Housing of a light pneumatic gripper; 1,500 a year. Millimetres from the base's centre: x across, y along jaw travel, z up.

- Host: M4 from above or M5 from below at x ±13.5, y ±21; M4 across at y ±21, z 17.7. Dowels 4 H7: base y ±21; −x side y ±10, z 17.7.
- Air, 8 bar: M5 ports on +x at z 6.6 and 20.4; M3 base feeds at y ±16.
- Piston 24.8, seal track z 9.3–18.2. Cap 25.55, 26 mm circlip at z 1. Rod bush 11.53, z 19.3–22.9.
- Lever pins 3 x 20: y ±9, z 27.5.
- Jaws 11.6 wide, underside z 23.5, on 3 mm rods at x ±6.3, z 31.7; each jaw's play adjustable.
- Plate: M3 screws, 8 mm spacers on z 29.7, x ±10.3.
- Covers: ends y ±30.75, M2.5 at x ±13.6, z 22 and 33.
- Dovetail switch grooves on +x, y ±7.3 to ±13.2.

Low mass and an airtight bore point to aluminium. I saw slices from an extruded profile, because the die forms the undercut switch grooves, and mill the rest.

The jaw channel is 12 mm wide, too narrow to pass the piston, so the cylinder is bored from the base in three steps: 26, 25.6 and 25 mm. Short 30 degree funnels between them lead the seals in. The lower port opens into the 25.6 mm step, clear of the piston seal. Where air acts, the wall beside a switch groove is 1.6 mm at its thinnest, and 8 bar puts only about 6 MPa in it.

The guide rods lie in wedge-shaped seats. On the −x side a 0.8 mm slot frees the seat's roof, and two M3 screws for each jaw draw it down onto the rod. A 1.8 mm slit across both walls lets each half move alone. The plate's spacers stand at the slit's floor, on metal that does not flex. Hard anodising protects the bore and seats.

CAD program (FreeCAD, mm):

```python
"""Body."""

import math
import FreeCAD as App
import Part
from FreeCAD import Vector

SIDES = (-1, 1)
PITCH = {2.5: 0.45, 3: 0.5, 4: 0.7, 5: 0.8}  # ISO metric coarse threads
TAP_RUN = 1.7  # pitches that a tap goes past a screw's tip, and a drill past the tap
LEAD = 0.3  # lead-in chamfers and broken edges
AXIAL_PLAY = 0.1
STROKE = 6  # of each jaw
WIDTH, LENGTH, HEIGHT = 36, 61.5, 37.5
FOOT_LENGTH, FOOT_HEIGHT = 52, 16.8
BEVEL = 3.3
CHANNEL_W, CHANNEL_Z = 12, 23.4  # a loose jaw lies on this floor, 0.1 under its working height
SLIT_W, SLIT_Z = 1.8, 29.7
SENSOR_GROOVE = [(WIDTH / 2, 7.3, 0.3), (17.2, 7.3, 0.3), (14.5, 4.4, 0.5), (10.5, 10, 0.5), (12.5, 11.3, 1), (14.3, 10.9, 2), (WIDTH / 2, 13.2, 2)]
MOUNT_X, MOUNT_Y, MOUNT_M = 13.5, 21, 5
MOUNT_HOLE, MOUNT_CBORE = 4.2, 7.5
MOUNT_SEAT_Z = 11  # floor of the upright counterbores
CROSS_Z = 17.7
CROSS_CBORE_DEPTH = 16
DOWEL_D, DOWEL_DEPTH = 4, 5  # H7 for ISO 8734 pins
SIDE_DOWEL_Y = 10
PILOT_UNDER, PILOT_PAST = 0.2, 0.8  # a reamed hole is drilled this much smaller and deeper
PIVOT_Y, PIVOT_Z, PIVOT_D = 9, 27.5, 3
PIVOT_L = 20
PIVOT_SLIP, PIVOT_PRESS = PIVOT_D + 0.02, PIVOT_D - 0.01  # the m6 pin slides through the flat side's wall and the lever, and is tight in the port side's wall only
KNOCK_OUT_X = 12.5  # the pilot runs on, to knock the pin out
ROD_ARM = 7.7
JAW_ARM = 7
WELL_W, WELL_L, WELL_Z = 10, 20, 22.9  # sunk in the channel's floor, to bring the tips into the rod
LEVER_RATIO = ROD_ARM / JAW_ARM
PISTON_STROKE = round(STROKE * LEVER_RATIO, 2)
MOUTH_D, CAP_SEAT_D, BORE = 26, 25.6, 25
BORE_Z = 9.3  # where the piston seal's track begins
CLIP_Z = 1  # the lip under the circlip shears at 13 kN, and carries 0.4
CLIP_T, CLIP_GROOVE_D, CLIP_GROOVE_W = 1.2, 27.2, 1.3  # DIN 472 26 x 1.2
FUNNEL_ANGLE = 30  # one funnel leads each seal in; the lower also stops the cap's conical rim
FUNNEL_RUN = 0.5 / math.tan(math.radians(FUNNEL_ANGLE))  # length for each millimetre of diameter
FUNNEL_Z = CLIP_Z + CLIP_GROOVE_W
CAP_SEAT_Z = BORE_Z - (CAP_SEAT_D - BORE) * FUNNEL_RUN
FUNNELS = [(FUNNEL_Z, MOUTH_D, CAP_SEAT_D), (CAP_SEAT_Z, CAP_SEAT_D, BORE)]  # height, wide end, narrow end
CAP_Z = CLIP_Z + CLIP_T
CAP_LAND = 0.6
CAP_GROOVE_W = 1.3
CAP_H = CAP_GROOVE_W + 2 * CAP_LAND
FLOOR_Z = CAP_Z + CAP_H
AIR_GAP = 0.3  # left at each end of the stroke
PISTON_Z = FLOOR_Z + AIR_GAP
LAND = 0.8
PISTON_GROOVE_W = 2.2
PISTON_GROOVE_Z = BORE_Z + AXIAL_PLAY - PISTON_Z
PISTON_H = PISTON_GROOVE_Z + PISTON_GROOVE_W + LAND
CEILING_Z = PISTON_Z + PISTON_H + PISTON_STROKE + AIR_GAP
BUSH_SEAT_D = 11.5
PORT_M, PORT_Z, PORT_STUD = 5, (6.6, 20.4), 4
FEED_M, FEED_Y, FEED_D = 3, 16, 2  # hose-free feeds in the base, plugged; their O-rings lie in the host's plate
PLUG_L = 3
PLUG_SUNK = 0.2
FEED_POCKET_D, FEED_POCKET_Y, FEED_POCKET_H = 12, 10.3, 0.8  # crescents that join the feeds to the cap's seat and to the top of the bore
FEED_POCKET_Z = (PORT_Z[0] - FEED_POCKET_H / 2, CEILING_Z - FEED_POCKET_H - 0.1)
GUIDE_D, GUIDE_X, GUIDE_Z = 3, 6.3, 31.7
SEAT_LEAD = 0.4
SEAT_ANGLE = 55
SEAT_Z = GUIDE_Z - GUIDE_D / 2
SEAT_X = GUIDE_X + GUIDE_D / 2 / math.tan(math.radians(SEAT_ANGLE / 2))
FLEX_SLOT_H, FLEX_SLOT_X = 0.8, 15  # lets the adjusting screws draw the roof of the flat side's seat down
SCREW_X = 10.3  # adjusting screws and plate screws
ADJUST_Y = (13, 27.4)
PLATE_T = 3
PLATE_SUNK = 0.4
SPACER_L = 8
SPACER_HOLE = 4.7
PLATE_Z = SLIT_Z + SPACER_L
COVER_T = 2.2
COVER_SCREW_X, COVER_SCREW_Z = 13.6, (22, 33)
HEADS = {2.5: (4.7, 1.5, 2.7, 2.7, 5), 3: (5.6, 1.65, 3, 3.2, 6)}
ADJUST_M, ADJUST_L = 3, 12
PLATE_M, PLATE_SCREW_L = 3, 15
COVER_M, COVER_SCREW_L = 2.5, 6
PLATE_SCREW_Z = PLATE_Z + PLATE_T - PLATE_SUNK
MOUNT_SPOTS = [(a * MOUNT_X, b * MOUNT_Y) for a in SIDES for b in SIDES]
ADJUST_SPOTS = [(-SCREW_X, side * y) for side in SIDES for y in ADJUST_Y]
PLATE_SPOTS = [(side * SCREW_X, 0) for side in SIDES]
COVER_SPOTS = [(side * COVER_SCREW_X, z) for side in SIDES for z in COVER_SCREW_Z]
ADJUST_THREAD = ADJUST_L + TAP_RUN * PITCH[ADJUST_M]  # thread depths below the body's faces
PLATE_THREAD = HEIGHT - PLATE_SCREW_Z + PLATE_SCREW_L + TAP_RUN * PITCH[PLATE_M]
COVER_THREAD = COVER_SCREW_L - COVER_T + TAP_RUN * PITCH[COVER_M]
FEED_THREAD = PLUG_SUNK + PLUG_L + TAP_RUN * PITCH[FEED_M]
PORT_THREAD = PORT_STUD + TAP_RUN * PITCH[PORT_M]

# Ways that the drilled faces look
TOP, BASE = Vector(0, 0, 1), Vector(0, 0, -1)
PORT_SIDE, FLAT_SIDE = Vector(1, 0, 0), Vector(-1, 0, 0)


def hole(point, normal, d, depth, lead=0.0):
    """Tools for a hole in a face that looks along normal, with a 45 degree lead-in."""
    tools = [Part.makeCylinder(d / 2, depth, point - normal * depth, normal)]
    if lead:
        tools.append(Part.makeCone(d / 2, d / 2 + lead, lead, point - normal * lead, normal))
    return tools


def tapped_hole(point, normal, m, depth, lead=0.0):
    return hole(point, normal, m, depth, lead) + hole(point, normal, m - PITCH[m], depth + TAP_RUN * PITCH[m])


def reamed_hole(point, normal, d, depth):
    return hole(point, normal, d, depth, LEAD) + hole(point, normal, d - PILOT_UNDER, depth + PILOT_PAST)


def countersunk_hole(point, normal, m, depth, sunk=0.0):
    """Clearance hole and seat for a countersunk screw whose head lies sunk below the face."""
    _, head_h, _, clearance, seat_d = HEADS[m]
    rim = sunk + head_h - (seat_d - m) / 2
    cone_h = (seat_d - clearance) / 2
    cone = Part.makeCone(clearance / 2, seat_d / 2, cone_h, point - normal * (rim + cone_h), normal)
    return hole(point, normal, clearance, depth) + hole(point, normal, seat_d, rim) + [cone]


def body_section():
    """The extruded profile, with both sensor grooves."""
    outline = [(WIDTH / 2, -LENGTH / 2, 0)]
    outline += [(x, -y, radius) for x, y, radius in reversed(SENSOR_GROOVE)]
    outline += SENSOR_GROOVE
    outline += [(WIDTH / 2, LENGTH / 2, 0), (-WIDTH / 2, LENGTH / 2, 0), (-WIDTH / 2, -LENGTH / 2, 0)]
    points = [Vector(x, y, 0) for x, y, _ in outline]

    # Start, middle and end of the rounding at each corner
    corners = []
    for i, (_, _, radius) in enumerate(outline):
        corner = points[i]
        back = (points[i - 1] - corner).normalize()
        ahead = (points[(i + 1) % len(points)] - corner).normalize()
        angle = back.getAngle(ahead) / 2
        run = radius / math.tan(angle)
        middle = corner + (back + ahead).normalize() * (radius / math.sin(angle) - radius) if radius else None
        corners.append((corner + back * run, middle, corner + ahead * run))

    edges = []
    for i, (start, middle, end) in enumerate(corners):
        edges.append(Part.LineSegment(corners[i - 1][2], start).toShape())
        if middle:
            edges.append(Part.Arc(start, middle, end).toShape())
    return Part.Face(Part.Wire(edges))


def body_side():
    """The T that the body shows from the side, in y and z."""
    foot, top = FOOT_LENGTH / 2, LENGTH / 2
    corners = [(-foot, 0), (foot, 0), (foot, FOOT_HEIGHT), (top, FOOT_HEIGHT), (top, HEIGHT), (-top, HEIGHT), (-top, FOOT_HEIGHT), (-foot, FOOT_HEIGHT), (-foot, 0)]
    return Part.Face(Part.makePolygon([Vector(-WIDTH / 2, y, z) for y, z in corners]))


def lengthwise(corners):
    """A prism as long as the body, from its corners in x and z."""
    points = [Vector(x, -LENGTH / 2, z) for x, z in corners]
    return Part.Face(Part.makePolygon(points + points[:1])).extrude(Vector(0, LENGTH, 0))


def well():
    """The slot in the channel's floor."""
    r, y = WELL_W / 2, (WELL_L - WELL_W) / 2
    slot = Part.Wire([
        Part.LineSegment(Vector(r, -y, WELL_Z), Vector(r, y, WELL_Z)).toShape(),
        Part.Arc(Vector(r, y, WELL_Z), Vector(0, y + r, WELL_Z), Vector(-r, y, WELL_Z)).toShape(),
        Part.LineSegment(Vector(-r, y, WELL_Z), Vector(-r, -y, WELL_Z)).toShape(),
        Part.Arc(Vector(-r, -y, WELL_Z), Vector(0, -y - r, WELL_Z), Vector(r, -y, WELL_Z)).toShape(),
    ])
    return Part.Face(slot).extrude(Vector(0, 0, CHANNEL_Z - WELL_Z))


half = WIDTH / 2
body = body_side().extrude(Vector(WIDTH, 0, 0))
body = body.makeChamfer(LEAD, [edge for edge in body.Edges if abs(edge.CenterOfMass.x) > half - 0.01])
body = body.common(body_section().extrude(Vector(0, 0, HEIGHT)))

# Bevels, jaw channel, rod seats and the flexing slot run the whole length
tools = [Part.makeBox(CHANNEL_W, LENGTH, HEIGHT - CHANNEL_Z, Vector(-CHANNEL_W / 2, -LENGTH / 2, CHANNEL_Z))]
seat_top = SEAT_Z + (SEAT_X - CHANNEL_W / 2) * math.tan(math.radians(SEAT_ANGLE))
for side in SIDES:
    tools.append(lengthwise([(side * (half - BEVEL), HEIGHT), (side * half, HEIGHT - BEVEL), (side * half, HEIGHT)]))
    tools.append(lengthwise([(0, SEAT_Z), (side * SEAT_X, SEAT_Z), (side * CHANNEL_W / 2, seat_top)]))
tools.append(Part.makeBox(FLEX_SLOT_X, LENGTH, FLEX_SLOT_H, Vector(-FLEX_SLOT_X, -LENGTH / 2, SEAT_Z)))
for tool in tools:
    body = body.cut(tool)
body = body.removeSplitter()

tools = [Part.makeBox(WIDTH, SLIT_W, HEIGHT - SLIT_Z, Vector(-half, -SLIT_W / 2, SLIT_Z)), well()]
for side in SIDES:
    for wall in SIDES:
        guide_r = GUIDE_D / 2 + SEAT_LEAD
        tools.append(Part.makeCone(guide_r, 0, guide_r, Vector(wall * GUIDE_X, side * LENGTH / 2, GUIDE_Z), Vector(0, -side, 0)))

# Cylinder, from the base
centre = Vector(0, 0, 0)
tools += hole(centre, BASE, BORE, CEILING_Z)
tools += hole(centre, BASE, CAP_SEAT_D, CAP_SEAT_Z)
tools += hole(centre, BASE, MOUTH_D, CAP_Z, LEAD / 2)
for z, wide, narrow in FUNNELS:
    tools.append(Part.makeCone(wide / 2, narrow / 2, (wide - narrow) * FUNNEL_RUN, Vector(0, 0, z)))
tools += hole(Vector(0, 0, CEILING_Z), BASE, BUSH_SEAT_D, CHANNEL_Z - CEILING_Z, LEAD)
tools.append(Part.makeCylinder(CLIP_GROOVE_D / 2, CLIP_GROOVE_W, Vector(0, 0, CLIP_Z)))

# Air ports and base feeds
for z in PORT_Z:
    tools += tapped_hole(Vector(half, 0, z), PORT_SIDE, PORT_M, PORT_THREAD, LEAD / 2)
for side, z in zip(SIDES, FEED_POCKET_Z):
    feed = Vector(0, side * FEED_Y, 0)
    tools += tapped_hole(feed, BASE, FEED_M, FEED_THREAD)
    tools += hole(feed, BASE, FEED_D, z + FEED_POCKET_H / 2)
    tools.append(Part.makeCylinder(FEED_POCKET_D / 2, FEED_POCKET_H, Vector(0, side * FEED_POCKET_Y, z)))

# Mounting holes, upright and across
for x, y in MOUNT_SPOTS:
    tools += hole(Vector(x, y, HEIGHT), TOP, MOUNT_CBORE, HEIGHT - MOUNT_SEAT_Z)
    tools += hole(Vector(x, y, 0), BASE, MOUNT_M, MOUNT_SEAT_Z, LEAD / 2)
for side in SIDES:
    cross = Vector(half, side * MOUNT_Y, CROSS_Z)
    tools += hole(cross, PORT_SIDE, MOUNT_CBORE, CROSS_CBORE_DEPTH, LEAD / 2)
    tools += hole(cross, PORT_SIDE, MOUNT_HOLE, WIDTH)
    tools += reamed_hole(Vector(0, side * MOUNT_Y, 0), BASE, DOWEL_D, DOWEL_DEPTH)
    tools += reamed_hole(Vector(-half, side * SIDE_DOWEL_Y, CROSS_Z), FLAT_SIDE, DOWEL_D, DOWEL_DEPTH)

# Pivot holes, in line through both walls
for side in SIDES:
    pivot = Vector(-half, side * PIVOT_Y, PIVOT_Z)
    tools += hole(pivot, FLAT_SIDE, PIVOT_SLIP, half, LEAD)
    tools += hole(pivot, FLAT_SIDE, PIVOT_PRESS, half + PIVOT_L / 2)
    tools += hole(pivot, FLAT_SIDE, PIVOT_D - PILOT_UNDER, half + KNOCK_OUT_X)

# The adjusting screws and plate screws take their thread below the slot and the slit
for x, y in ADJUST_SPOTS:
    tools += countersunk_hole(Vector(x, y, HEIGHT), TOP, ADJUST_M, HEIGHT - SEAT_Z)
    tools += tapped_hole(Vector(x, y, HEIGHT), TOP, ADJUST_M, ADJUST_THREAD)
for x, y in PLATE_SPOTS:
    tools += hole(Vector(x, y, HEIGHT), TOP, SPACER_HOLE, HEIGHT - SLIT_Z)
    tools += tapped_hole(Vector(x, y, HEIGHT), TOP, PLATE_M, PLATE_THREAD)
for side in SIDES:
    for x, z in COVER_SPOTS:
        tools += tapped_hole(Vector(x, side * LENGTH / 2, z), Vector(0, side, 0), COVER_M, COVER_THREAD)

for tool in tools:
    body = body.cut(tool)

result = body.removeSplitter()
Part.show(result)
```
